- Large wheel of the spur stage that turns a robot's waist. It drives the hollow input shaft of a reducer, with cables passing up the middle.
- Datum: the top of the shaft's flange, up positive.
- Shaft: flange 180 mm across, with six M8 threads on a 158 mm circle; above it the shaft is 134.96 mm in diameter.
- Mating pinion: 28 teeth, module 2.5, pressure angle 20°, axis 200 mm away, teeth from -4 to +29 mm.
- Room: a round chamber of 200 mm radius, roof at +37.
- Peak tooth force 2.3 kN, in both directions; up to 640 rpm.
- Runs in grease, closed off from outside.
- Quantity: 60 a year.

The centre distance fixes the teeth: 2 × 200 / 2.5 − 28 = 132. The tip diameter is 335 mm, well inside the chamber.

The face is 24 mm wide, so the pinion's teeth overrun it by 4 mm below and 5 above and small height errors don't matter. Tooth bending at the peak is about 2,300 / (24 × 2.5 × 0.45) = 85 MPa. Reversing contact is the harder duty, hence 16MnCr5, turned, hobbed and case-hardened. Hardening can warp a disc of this size by 0.1 mm or more, while the bore has only 0.04 mm of play on the shaft and the teeth run at 11 m/s, so bore, faces and teeth are ground afterwards. The teeth are thinned by 0.15 mm for backlash.

A 135 mm bore centres the gear on the shaft, and six M8 screws clamp it to the flange. Their heads end 32 mm up, 5 below the roof. Both mouths of the bore have a 1 mm chamfer. The lower one goes onto the shaft first and ends in the corner at the flange: with only 0.02 mm of play a side, a sharp edge there would catch on the shaft, and would stand on any radius left in that corner.

Six 50 mm windows on a 240 mm circle take out 2.2 kg. They start outside the flange and leave a rim 17 mm thick under the teeth.

The part in CadQuery (millimetres):

```python
"""Centre gear."""

import math
import cadquery as cq

LEAD = 1  # lead-in chamfer
CLEAR = {4: 4.5, 5: 5.5, 6: 6.6, 8: 9, 10: 11, 12: 13.5, 16: 17.5, 20: 22}
HUB_D = 135
GEAR_MODULE = 2.5
GEAR_TEETH = 132
GEAR_Z = (305, 329)
GEAR_CIRCLE, GEAR_WINDOWS, BACKLASH = 158, (240, 50), 0.15


def polar(r, angle):
    return r * math.cos(math.radians(angle)), r * math.sin(math.radians(angle))


def tip_radius(teeth):
    return GEAR_MODULE * (teeth / 2 + 1)


def toothed(teeth):
    """Involute outline, 20 degrees, with a tooth on +X."""
    pressure, pitch = math.radians(20), GEAR_MODULE * teeth / 2
    base, root, tip = pitch * math.cos(pressure), pitch - 1.25 * GEAR_MODULE, tip_radius(teeth)

    def half(r):
        roll = math.acos(min(base / r, 1))
        return math.degrees((math.pi * GEAR_MODULE / 2 - BACKLASH) / (2 * pitch) + math.tan(pressure) - pressure - math.tan(roll) + roll)

    outline, flank = cq.Workplane("XY"), [root, (root + tip) / 2, tip]
    for k in range(teeth):
        middle = 360 * k / teeth
        rise, fall = [polar(r, middle - half(r)) for r in flank], [polar(r, middle + half(r)) for r in flank[::-1]]
        outline = outline.lineTo(*rise[0]) if k else outline.moveTo(*rise[0])
        outline = outline.threePointArc(*rise[1:]).lineTo(*fall[0]).threePointArc(*fall[1:])
    return outline.close()


GEAR_WIDE = GEAR_Z[1] - GEAR_Z[0]

gear = toothed(GEAR_TEETH).extrude(GEAR_WIDE)
gear = gear.faces(">Z").workplane(origin=(0, 0, 0)).hole(HUB_D)

# the lower mouth's lead-in also clears the corner at the shaft's flange
gear = gear.edges(cq.selectors.BoxSelector((-1, -1, -1), (1, 1, GEAR_WIDE + 1))).chamfer(LEAD)

gear = (
    gear.faces(">Z")
    .workplane(origin=(0, 0, 0))
    .polarArray(GEAR_CIRCLE / 2, 30, 360, 6)
    .hole(CLEAR[8])
    .faces(">Z")
    .workplane(origin=(0, 0, 0))
    .polarArray(GEAR_WINDOWS[0] / 2, 0, 360, 6)
    .hole(GEAR_WINDOWS[1])
)

result = gear
```
